Each of the stage's two lead screws drives its axis through a flanged nut. I want one block that joins the nut to the moving part on either axis; on one it sits on top of a slide, on the other it hangs under the plate carrier.

The screw's axis runs 7 mm from the seat. The seat offers two M3 screws 27 mm apart, on a line square to the axis. The nut's body is 10.2 mm across. Its flange is 22 mm across, with four 3.5 mm holes on a 16 mm circle, and must bear 5 mm behind the seat's screw line.

Under the carrier the block is also the end stop. It must strike a wall 5 mm ahead of the screw line, and that wall begins 7.5 mm from the seat. On the slide, two cable mounts 10 mm square are stuck to the far face, 13 mm either side of the axis.

Thrust is at most 2π × 90 N mm / 8 mm = 71 N. 400 a year, two per reader.

Flange and end stop lie 5 mm either side of the screw line, so the block is 10 mm thick. It is 14 mm high, which leaves 1.7 mm of metal above and below the bore and puts 6.5 mm of its face against the wall at the end of travel. The 36 mm width just holds both cable mounts.

That makes it a piece of 10 × 14 mm bar. I saw it from 6061-T6, drill and tap it, and anodise it. Nothing needs contour milling, which suits 400 a year.

The 10.6 mm bore clears the nut's body by 0.2 mm all round, so the nut can settle on its screw before it is tightened. Only the two flange holes parallel to the seat fall on the block, and they get M3 threads right through.

The seat's threads are blind, 6 mm deep. The thrust tips the block about its edge, 5 mm from the screws: 71 × 7 / 5 = 99 N, or 50 N a screw, which is little for M3.

CAD program (OpenSCAD, mm):

```openscad
// Nut block, about its centre, through which the screw's axis runs along y.
// The seat is the underside, at z = -7; the nut's flange bears on the face at y = 5.

$fn = 96;

BLOCK = [36, 10, 14];
BLOCK_PITCH = 27;
NUT_PITCH = 16;
PITCH = 0.5;  // M3 thread
eps = 0.01;

// Goes down from z = 0.
module bore(d, depth) {
    translate([0, 0, -depth])
        cylinder(d = d, h = depth + eps);
}

// A blind thread over its deeper core hole.
module tapped(d, depth) {
    bore(d, depth);
    bore(d - PITCH, depth + 2 * PITCH);
}

difference() {
    cube(BLOCK, center = true);

    translate([0, BLOCK[1] / 2, 0])
        rotate([-90, 0, 0]) {
            bore(10.6, BLOCK[1] + eps);
            for (x = [-1, 1] * NUT_PITCH / 2)
                translate([x, 0, 0])
                    bore(3, BLOCK[1] + eps);
        }

    for (x = [-1, 1] * BLOCK_PITCH / 2)
        translate([x, 0, -BLOCK[2] / 2])
            rotate([180, 0, 0])
                tapped(3, 6);
}
```
